A towed fixture cart of 750 kg needs a member along each front flank of its welded steel frame, joining the front crossbeam to the next outrigger, whose facing sides are 360 mm apart; both are 40 mm high with their tops level, and their tubes end 497 mm from the cart's centre line, under 3 mm caps. Measured from the front crossbeam's rear face, a second crossbeam butts against the member's inner side at 135 mm, 460 mm from the cart's centre line, and a 40 mm square leg meets its underside at the same place and can push up with 3.7 kN when the cart rocks on two diagonal castors. The cart's flank may reach 505 mm from the centre line, it works indoors, and 80 members are needed a year.

The member is a short beam, pushed up by the leg 135 mm from one end. Taken as simply supported, it sees 3.7 kN x 135 x 225 / 360 = 312 Nm.

A 40 x 40 x 3 square tube in S235 has a section modulus of about 4,900 mm³, so the stress is 64 N/mm². Its height matches the beams, which keeps tops and undersides level for welding. Its sides are flat over 32 mm, between 4 mm corners. Two walls of the second crossbeam and of the leg land on the flat; the other two stand over the corners, where the weld must fill a gap that opens to 4 mm. The outer side comes to 500 mm from the centre line.

The tube is sawn square at 360 mm. Both ends butt on the beams' sides, which close them, so it needs no mitres or caps. Its outer wall stands 3 mm past the beams' tubes and is welded to their caps. Welded all round without a vent, the tube is sealed, and air heated by the last weld blows out through the bead. So a 4 mm hole is drilled in its underside, 30 mm from the outrigger and clear of the leg. Sawn stock also needs no tooling.

The part in FreeCAD (millimetres):

```python
"""Side rail."""

import FreeCAD as App
import Part
from FreeCAD import Vector

TUBE, TUBE_WALL, TUBE_R = 40, 3, 4
FRONT_Y = TUBE / 2
MID_Y = 420


def rounded_bar(length, size, radius):
    """A square bar along x, about its middle, with its long edges rounded."""
    bar = Part.makeBox(length, size, size, Vector(-length / 2, -size / 2, -size / 2))
    long_edges = [e for e in bar.Edges if abs(e.CenterOfMass.x) < 0.001]
    return bar.makeFillet(radius, long_edges)


def square_tube(length):
    """A length of the cart's tube along x, about its middle."""
    outside = rounded_bar(length, TUBE, TUBE_R)
    inside = rounded_bar(length, TUBE - 2 * TUBE_WALL, TUBE_R - TUBE_WALL)
    return outside.cut(inside)


RAIL_L = MID_Y - FRONT_Y - TUBE

VENT_D, VENT_IN = 4, 30  # vents the rail while it is welded; in its underside, this far from the outrigger

rail = square_tube(RAIL_L)
vent = Part.makeCylinder(VENT_D / 2, 3 * TUBE_WALL, Vector(RAIL_L / 2 - VENT_IN, 0, -TUBE / 2 - 1.5 * TUBE_WALL))

result = rail.cut(vent)
Part.show(result)
```
